An actuator's output rod is kept from turning by a second rod beside it, which you are to design. An arm joins the two.

Datum: the arm's rear face. The arm is 7.1 mm thick and has an 8.00 mm hole for a press fit. The rod slides in a fixed, dry, PTFE-lined bush of 9.53 mm bore and 12.7 mm length. With the actuator right in, the bush lies from 7.3 to 20.0 mm behind the datum. Right out, it lies from 162.7 to 175.4 mm behind, and an overrun can add 2 mm. The rod must never leave the bush.

At peak thrust the bush pushes sideways with 67 N. The rod lies in the open, in carton dust, and is hosed weekly. There is free space for 220 mm behind the arm. We make 1,500 actuators a year, with one such rod in each.

The worst case is right out, with 67 N at the bush's middle, 169 mm behind the arm: 11.3 N m. In the 8.04 mm press seat, the thinnest section, that is 222 MPa, so I take quenched and tempered 42CrMo4.

The running diameter is 9.4 mm, which leaves 0.13 mm of play in the bush. It bends 1.3 mm under that load. A thicker rod would be stiffer, but the bush fixes the size.

The seat is 6.8 mm long, just short of the arm's front face, and a shoulder at the datum sets its depth. The rod runs 186.2 mm back from there, 193 mm in all. With the actuator right out, 10.8 mm still stands behind the bush, or 8.8 mm in an overrun.

It is turned at both ends, then ground and hard-chromed. The dry liner needs a smooth, hard surface, and the chrome also keeps off rust. The rear end has a 0.5 mm chamfer to enter the liner.

The part in build123d (millimetres):

```python
"""Guide rod."""

from build123d import *

CHAMFER = 0.5
EDGE_BREAK = 0.3
GUIDE_D = 9.4
GUIDE_LENGTH = 193
GUIDE_SEAT = 8
GUIDE_SEAT_LENGTH = 6.8
GUIDE_SEAT_PRESS = 0.04


def half_section(*points):
    """A closed (radius, z) outline, ready to revolve about Z."""
    with BuildSketch(Plane.XZ) as section:
        with BuildLine():
            Polyline(*points, close=True)
        make_face()
    return section.sketch


def to_axis(profile):
    """The section between a profile and the axis."""
    return half_section((0, profile[0][1]), *profile, (0, profile[-1][1]))


GUIDE_SEAT_R = (GUIDE_SEAT + GUIDE_SEAT_PRESS) / 2
GUIDE_FRONT = [(GUIDE_SEAT_R - EDGE_BREAK, GUIDE_SEAT_LENGTH), (GUIDE_SEAT_R, GUIDE_SEAT_LENGTH - 2 * EDGE_BREAK), (GUIDE_SEAT_R, 0), (GUIDE_D / 2, 0)]
GUIDE_REAR = [(GUIDE_D / 2 - CHAMFER, GUIDE_SEAT_LENGTH - GUIDE_LENGTH), (GUIDE_D / 2, GUIDE_SEAT_LENGTH - GUIDE_LENGTH + CHAMFER)]

with BuildPart() as rod:
    revolve(to_axis(GUIDE_REAR + GUIDE_FRONT[::-1]), Axis.Z)

result = rod.part
```
